Where a drone's arm folds, the motor cable enters a carbon-fibre tube over its sawn end and would chafe there. We want a guard for that edge, four per craft, 8,000 a year.

The tube is 40 mm outside and 37 mm inside. With the arm straight, its end butts on a ring that also has a 37 mm bore, and the cable runs straight through. To fold, the tube's end swings out of that position by 142°, about an axis in the plane of the end face and 28 mm to the side of the tube's centre. The cable, about 10 mm thick in a braided sleeve, then bends sharply over the edge.

The guard must not touch the ring as the arm swings. It must stay in the tube for the life of the arm, through vibration and washing.

The cable needs a smooth, rounded edge, and carbon fibre can't be given a lasting one. A small ring in unfilled PA6 does it: the plastic is tough, and has no glass fibres to rub the braid.

It goes 10 mm into the tube and is bonded there. At 36.8 mm across it leaves 0.1 mm a side for adhesive, rather more toward its inner end, where the draft narrows it.

A nose stands 2 mm out of the tube, so the cable bears on plastic and not on the bore's edge. The nose tapers by 10 degrees to 36.1 mm. As the arm swings, its far edge moves out to 18.1 mm from the centre at most, so it clears the ring's 18.5 mm radius.

The wall is 2.5 mm, and the rims at both ends are rounded. The bore stays above 31 mm, ample for a cable with slack. The mould simply opens and shuts.

The model, in CadQuery:

```python
"""Tube liner. Bonded into the tube at the hinge: its round nose keeps the lead off the sawn carbon. z = 0 is the tube's end"""

import math
import cadquery as cq

SKIN_DRAFT = 1.0
TUBE_BORE = 37
LINER_D, LINER_WALL, LINER_LENGTH, LINER_NOSE = TUBE_BORE - 0.2, 2.5, 10, 2
NOSE_DRAFT = 10

skin = math.tan(math.radians(SKIN_DRAFT))
nose = math.tan(math.radians(NOSE_DRAFT))
outer_r = LINER_D / 2
inner_r = LINER_D / 2 - LINER_WALL

liner = (
    cq.Workplane("XZ")
    .polyline([
        (inner_r, -LINER_NOSE),
        (outer_r - LINER_NOSE * nose, -LINER_NOSE),
        (outer_r, 0),
        (outer_r - LINER_LENGTH * skin, LINER_LENGTH),
        (inner_r - (LINER_NOSE + LINER_LENGTH) * skin, LINER_LENGTH),
    ])
    .close()
    .revolve(360, (0, 0, 0), (0, 1, 0))
    .faces("|Z")
    .edges()
    .fillet(LINER_WALL / 3)
)

result = liner
```
